Shoes, chair legs and mop water meet this painted cover round the base of a waiter robot, of which 200 are built a year. With x from the centre plane, y rearward from the neck's axis and z from the floor, it hangs on a deck at z = 176 with M4 threads at (±163, 107), (±200, -35) and (0, -230), and must clear wheel screws that reach x = ±236 at y = -35 and front castors that sweep 41 mm round (±90, -236); a battery 181 mm wide rises to z = 181 from y = -5 back, a separate door closes the rear beyond y = 150, laps the cover's outside from y = 128 and is held on each side at y = 139, z = 56 and 120 by 2.9 mm tapping screws in 5 mm pads glued inside the cover, and the cover must lift over an upper deck 185 mm to each side, 215 mm forward and 157 mm back. It carries three M18 distance sensors at x = 0 and ±100, z = 125, the middle one looking straight ahead and the others partly outward, a 110 mm wide strip sensor in front at z = 49 with M3 screws 90 mm apart and a cable plug that needs a 15 mm hole, a glued-on nose 124 mm wide round that sensor, and a 16 mm charge socket on the left at y = 60, z = 118.

A large skin that carries only light parts suits vacuum forming: ABS, nominally 2.5 mm, from one tool, which 200 a year can pay for. A female tool shapes the outer face, the one that is seen. The walls lean 1.5 degrees and the shoulder is rounded, so that the part releases.

The wheel screws set the width. At 242 mm to each side, the inner face clears them by about 2 mm. In front, a rounded prow goes round the castors and ends in a flat 126 mm wide at y = -312, which gives the strip sensor a straight seat.

The roof's underside lies on the deck at 176 mm. Its routed opening is at least 3 mm larger all round than the upper deck, so the cover lifts off over it, and a 200 mm wide gap lets the battery stand through. The foot ends 36 mm above the floor. The back is sawn off at y = 150, with pilot holes for the door's screws.

The part in build123d (millimetres):

```python
"""Base cover."""

import functools
import math
from bisect import bisect
from itertools import accumulate
from build123d import *

FRONT, BACK, LEFT, RIGHT = -1, 1, 1, -1
SIDES = (LEFT, RIGHT)
CLEAR = {3: 3.4, 4: 4.5, 5: 5.5, 6: 6.6, 8: 9}  # clearance holes, ISO 273 medium
WALL = 2.5
SEAM_LEAN = 0.03
APRON_CROWN, APRON_RIDGE = 0.2, 0.25  # only for a front flattened to an apron, which this cover doesn't have: the share of the round that the apron keeps, and the share of its depth over which each corner ridge is rounded
HATCH_PILOT = 2.3
BASE_HALF, BUMPER_Y, BUMPER_HALF = 242, -312, 63  # a rounded prow grows out of the drum, and its flat carries the nose
BASE_FRONT = [(BASE_HALF, 0), (238, -70), (220, -142), (184, -203), (152, -246), (129, -281), (100, -303), (BUMPER_HALF, BUMPER_Y)]  # plan at the foot
BASE_BACK = [(BASE_HALF, 0), (236, 62), (213, 127), (175, 180), (123, 208), (62, 221), (0, 224)]
BASE_FOOT, BASE_SHOULDER, BASE_TOP, BASE_DRAFT, BASE_BLEND = 36, 148, 178.5, 1.5, (7, 4)  # heights; draft; reach of the rounding at the shoulder and at the crown
BASE_CROWN = (BASE_TOP, 226, 259, 196, 2.6, 0, 2.1)  # the outline at which the shoulder ends: height, half width, depth in front, depth behind, fullness in front, chamfer of the front corners, fullness behind
BASE_OPENING = (188, 218, 160, 150, 150)
BASE_SCREWS = [(163, 107), (200, -35), (0, -230), (-200, -35), (-163, 107)]
DOOR_Y, DOOR_LAP, DOOR_GAP, DOOR_SCREWS = 150, 22, (200, 165), (56, 120)  # battery door: where the base cover ends, lap, width and end of the gap round the upper battery, heights of the screws
DOOR_PLAY, DOOR_ROOF, DOOR_DRAFT = 0.1, 180, 3  # for the door's own roof, which this cover doesn't use: play on the cover, inner height, fall to the rear in degrees
SONAR_X, SONAR_Z, SONAR_D = (-100, 0, 100), 125, 18
GUIDE_Z = 49
GUIDE_SCREWS = 90
CHARGE_AT = (60, 118)
PLUG_HOLE = 15


def slab(x0, x1, y0, y1, z0, z1):
    return Solid.make_box(abs(x1 - x0), abs(y1 - y0), abs(z1 - z0), Plane((min(x0, x1), min(y0, y1), min(z0, z1))))


def deck_plan(wide, front, back, front_r, back_r):
    with BuildSketch() as plan:
        with Locations((0, (back - front) / 2)):
            Rectangle(2 * wide, front + back)
        corners = plan.vertices().group_by(Axis.Y)
        fillet(corners[0], front_r)
        fillet(plan.vertices().group_by(Axis.Y)[-1], back_r)
    return plan.sketch


def flattened(sag, apron):
    """How far the skin falls back from the middle of the front, where a round front would fall back by sag. Without an apron, as here, that is sag itself."""
    ridge = apron / (1 - APRON_CROWN)
    past, soft = sag - ridge, APRON_RIDGE * ridge
    return APRON_CROWN * sag + (1 - APRON_CROWN) * ((past + soft) ** 2 / (4 * soft) if abs(past) < soft else max(past, 0))


def quarter(row, side, count):
    """Evenly spaced points of an outline given like BASE_CROWN, from its left side to the middle of the front or the back."""
    z, wide, front, back, full_front, facet, full_back, apron = (*row, 0)[:8]
    deep, n, c, apron = (front + apron, full_front, facet, apron) if side == FRONT else (back, full_back, 0, 0)
    fine = []
    for k in range(201):
        x, y = abs(math.cos(k * math.pi / 400)), math.sin(k * math.pi / 400)
        r = ((x**n + y**n + (c * (x + y)) ** n) / (1 + c**n)) ** (-1 / n)
        fine.append(((wide - SEAM_LEAN * deep * y * r) * x * r, side * (deep - apron - flattened(deep * (1 - y * r), apron))))
    run = [0, *accumulate(math.dist(a, b) for a, b in zip(fine, fine[1:]))]
    spots = [(min(bisect(run, s := run[-1] * k / count), 200) - 1, s) for k in range(count + 1)]
    return [Vector(*(u + (v - u) * (s - run[i]) / (run[i + 1] - run[i]) for u, v in zip(fine[i], fine[i + 1])), z) for i, s in spots]


def outline(points, closed):
    if closed:
        return Wire([Edge.make_spline(points, periodic=True, parameters=list(range(len(points) + 1)))])
    return Wire([Edge.make_spline(points, parameters=list(range(len(points)))), Edge.make_line(points[-1], points[0])])


def seat_on(solid, start, way):
    """The plane that touches the solid where a line first meets it; its z points outward."""
    point, normal = min(solid.find_intersection_points(Axis(start, way)), key=lambda hit: (hit[0] - Vector(start)).length)
    normal = normal if normal.dot(Vector(way)) < 0 else -normal
    return Plane(point, x_dir=normal.cross(Vector(0, 0, 1)), z_dir=normal)


def pin_through(plane, d, deep=8):
    return Solid.make_cylinder(d / 2, 2 * deep, plane.offset(-deep))


DOOR_EDGE = DOOR_Y - DOOR_LAP
BUMPER = Plane((0, BUMPER_Y, BASE_FOOT), x_dir=(1, 0, 0), z_dir=(0, -1, math.tan(math.radians(BASE_DRAFT))))


def on_bumper(x, z):
    return Plane(BUMPER.from_local_coords((x, z - BASE_FOOT, 0)), x_dir=BUMPER.x_dir, z_dir=BUMPER.z_dir)


def eased(before, corner, after, reach):
    """Four points that round the corner of a profile."""
    a, b = (corner + (p - corner).normalized() * reach for p in (before, after))
    return [a * (1 - t) ** 2 + corner * (2 * t * (1 - t)) + b * t**2 for t in (0, 1 / 3, 2 / 3, 1)]


def base_profiles(below, roof):
    """The left half of the base as profiles from the foot over the shoulder onto the plane roof, from the edge of the flat round to the back."""
    lean, profiles = math.tan(math.radians(BASE_DRAFT)), []
    for side, plan, spots, over_flat in ((FRONT, BASE_FRONT, range(20, 0, -1), 3), (BACK, BASE_BACK, range(21), 0)):
        foot, crown = Edge.make_spline([Vector(*p, BASE_FOOT) for p in plan], [Vector(0, side), Vector(-1, 0)]), quarter(BASE_CROWN, side, 20 + over_flat)
        for k in spots:
            up = Vector(0, 0, 1) + Vector(0, 0, side).cross(foot % (k / 20)) * lean
            low, shoulder = (foot @ (k / 20) + up * high for high in (-below, BASE_SHOULDER - BASE_FOOT))
            slope = crown[k] - shoulder
            edge = shoulder + slope * ((roof.origin - shoulder).dot(roof.z_dir) / slope.dot(roof.z_dir))
            inward = slope - roof.z_dir * slope.dot(roof.z_dir)
            profiles.append([low, *eased(low, shoulder, edge, BASE_BLEND[0]), *eased(shoulder, edge, edge + inward, BASE_BLEND[1])])
    return profiles


@functools.cache
def base_drum(inset=0.0, below=0, door=False):
    """The base, filled and run on below its foot, its face moved in by inset. With door it has the door's sloping roof."""
    roof = Plane((0, DOOR_EDGE, DOOR_ROOF - DOOR_PLAY), z_dir=Vector(0, 0, 1).rotate(Axis.X, -DOOR_DRAFT)) if door else Plane.XY.offset(BASE_TOP)
    net, wires = list(zip(*base_profiles(below, roof))), []
    for i, line in enumerate(net):
        points = []
        for j, p in enumerate(line):
            along = line[j + 1] - line[j - 1] if 0 < j < len(line) - 1 else Vector(-1 if j else 1, 0)
            faces = [along.cross(net[k + 1][j] - net[k][j]).normalized() if k < len(net) - 1 else roof.z_dir for k in (max(i - 1, 0), i)]
            out = (faces[0] + faces[1]) / (1 + faces[0].dot(faces[1]))
            points.append(p - (out if i else Vector(out.X, out.Y) / (1 - out.Z**2)) * inset)
        wires.append(outline(points + [Vector(-p.X, p.Y, p.Z) for p in points[-2::-1]], False))
    return Solid.make_loft(wires, ruled=True)


@functools.cache
def sonar_seats():
    return [seat_on(base_drum(), (x, -400, SONAR_Z), (0, 1, 0)) for x in SONAR_X]


@functools.cache
def charge_seat():
    return seat_on(base_drum(), (400, *CHARGE_AT), (-1, 0, 0))


@functools.cache
def door_seats():
    return [seat_on(base_drum(), (s * 400, DOOR_Y - DOOR_LAP / 2, z), (-s, 0, 0)) for s in SIDES for z in DOOR_SCREWS]


def bumper_holes():
    sonars = [(seat, SONAR_D + 0.5) for seat in sonar_seats()]
    return [*sonars, *((on_bumper(s * GUIDE_SCREWS / 2, GUIDE_Z), CLEAR[3]) for s in SIDES), (on_bumper(0, GUIDE_Z), PLUG_HOLE), (charge_seat(), 16.5),
            *((seat, HATCH_PILOT) for seat in door_seats())]


def battery_gap():
    with BuildSketch() as gap:
        RectangleRounded(*DOOR_GAP, 6, align=(Align.CENTER, Align.MIN))
    return gap.sketch


def base_opening():
    with BuildSketch() as opening:
        add(deck_plan(*BASE_OPENING))
        add(battery_gap())
    return opening.sketch


with BuildPart() as cover:
    add(base_drum())
    add(base_drum(WALL, 1), mode=Mode.SUBTRACT)
    add([pin_through(*hole) for hole in bumper_holes()], mode=Mode.SUBTRACT)
    with BuildSketch(Plane.XY.offset(BASE_TOP)):
        add(base_opening())
        with Locations(*BASE_SCREWS):
            Circle(CLEAR[4] / 2)
    extrude(amount=5, both=True, mode=Mode.SUBTRACT)
    add(slab(-300, 300, DOOR_Y, 300, 0, 300), mode=Mode.SUBTRACT)

result = cover.part
```
